Between the greased gears and the motor of a robot joint, a fixed wall must keep grease off the rotor; it carries no load beyond its own hold in the housing. Measured rearward from a shoulder in the housing, its seat is 90.6 mm across and 2.6 mm long, and the bore in front of the shoulder is 88.8 mm; planet wheels turn 0.5 mm in front of the shoulder, the rotor's 87.8 mm rim turns from 1.3 mm behind it, and a 58.2 mm carrier plate turns through the middle from 0.1 to 2.7 mm. The yearly need is 1,200.

Only 1.8 mm separates wheels and rotor. The floor is 0.8 mm thick, which leaves 0.5 mm on each side.

So thin a disc can't hold itself in the bore, so it has a rim 2.6 mm long and 0.9 mm thick. The rim is 90.66 mm outside, a 0.06 mm press, and its 88.8 mm inside clears the rotor by 0.5 mm. The press stresses the rim by about 0.06/90.6 × 69,000 = 46 MPa, low for 6061-T6.

The 58.9 mm opening leaves 0.35 mm round the carrier: a close gap with no rubbing seal and no drag. The part is turned from tube and hollowed with the floor lying flat on the jaws, so that the cut doesn't bend it. A front chamfer leads it into the seat.

The model, in CadQuery:

```python
"""Grease shield.

z runs along the axis, toward the front; the housing's shoulder is at z = 28.8.
"""

import cadquery as cq

LEAD = 0.3  # lead-in chamfer of bores, spigots and holes
SEAM = 0.15  # chamfer at a seam
SHIELD_PRESS = 0.06
SHIELD_SEAT = 90.6
GEAR_BORE = 88.8
SHIELD_RIM, SHIELD_REAR, SHIELD_FRONT, SHIELD_GAP = 26.2, 28, 28.8, 0.35  # the wall between gears and motor
CARRIER_D = 58.2
SHIELD_OUTSIDE = [
    (SHIELD_SEAT + SHIELD_PRESS, SHIELD_RIM),
    (SHIELD_SEAT + SHIELD_PRESS, SHIELD_FRONT - LEAD),
    (SHIELD_SEAT + SHIELD_PRESS - 2 * LEAD, SHIELD_FRONT),
]
SHIELD_INSIDE = [
    (GEAR_BORE + 2 * SEAM, SHIELD_RIM),
    (GEAR_BORE, SHIELD_RIM + SEAM),
    (GEAR_BORE, SHIELD_REAR),
    (CARRIER_D + 2 * SHIELD_GAP, SHIELD_REAR),
    (CARRIER_D + 2 * SHIELD_GAP, SHIELD_FRONT),
]


def section(outside, inside):
    """Half section of a turned piece."""
    corners = outside + inside[::-1]
    return cq.Workplane("XZ").polyline([(d / 2, z) for d, z in corners]).close()


shield = section(SHIELD_OUTSIDE, SHIELD_INSIDE).revolve(360, (0, 0, 0), (0, 1, 0))

result = shield
```
